A small push-along toy of 78 g stands on two rear wheels and one roller in front. We need that roller.

- It is fixed to a steel pin, 1.5 in diameter and 10 long, knurled where the roller grips it, that turns with it. The pin's axis lies 3.9 mm above the floor.
- The pin lies in a seat 10.3 long, so it can float 0.15 each way.
- The roller runs in a floor slot 4.0 wide and 8.8 long, centred on the pin. The space above is open to 10 mm over the floor.
- It rolls at up to 1 m/s on hard floors, with a child's hand pressing on the toy and turning it about.
- It must not creep along the pin and rub on the slot.
- 200,000 a year.

The axis height fixes the diameter at 7.8. In a slot of 4.0 I make the roller 3.4 wide. That leaves 0.3 a side, twice the pin's float, so the pin's ends take the side thrust and the roller doesn't rub, as long as it sits mid-pin. No shoulder sets that: the press must stop with 3.3 of pin out on each side, to within 0.1.

It is injection moulded in ABS, which is cheap and hard enough. The load that counts is the hand, not the toy's 78 g: with, say, 50 N on the roller, the tread meets a hard floor at some 110 MPa, and ABS begins to yield there at about 75, but the dent is only a hundredth or two deep. The rim has radii of 1.2, leaving a tread only about 0.9 wide. That doesn't spare it when a child twists the toy round: the roller lies ahead of the rear wheels and can't swivel, so it skids sideways whatever its tread. But it has no sharp edge to catch on a floor joint.

The bore is 1.48 for the 1.5 pin, a press fit over 2.8 of the width. The pin's knurl does the holding, for a moulded bore can scatter by more than the 0.02 between them. Both mouths have a 0.3 lead-in, so the roller goes on either way round. The faces stand 0.1 higher near the bore than at the rim.

The part in CadQuery (millimetres):

```python
"""Toe roller, about its own axis: z runs along the pin, and the origin is at mid-width."""

import math
import cadquery as cq

LEAD = 0.3
WIRE_TIGHT_D = 1.48

ROLLER_D, ROLLER_W = 7.8, 3.4

r, w = ROLLER_D / 2, ROLLER_W / 2
profile = (
    cq.Sketch()
    .polygon([(0, -w), (1.6, -w), (r, -w + 0.1), (r, w - 0.1), (1.6, w), (0, w), (0, -w)])
    .vertices(">X")
    .fillet(1.2)
    .reset()
)
roller = cq.Workplane("XZ").placeSketch(profile).revolve(360, (0, 0, 0), (0, 1, 0))


def bore(d, mouth, end):
    """A hole for a pin or peg, with a lead-in at its mouth."""
    inward = math.copysign(LEAD, end - mouth)
    return (
        cq.Workplane("XZ")
        .polyline([(0, mouth), (d / 2 + LEAD, mouth), (d / 2, mouth + inward), (d / 2, end), (0, end)])
        .close()
        .revolve(360, (0, 0, 0), (0, 1, 0))
    )


for mouth in (-w, w):
    roller = roller.cut(bore(WIRE_TIGHT_D, mouth, 0))

result = roller
```
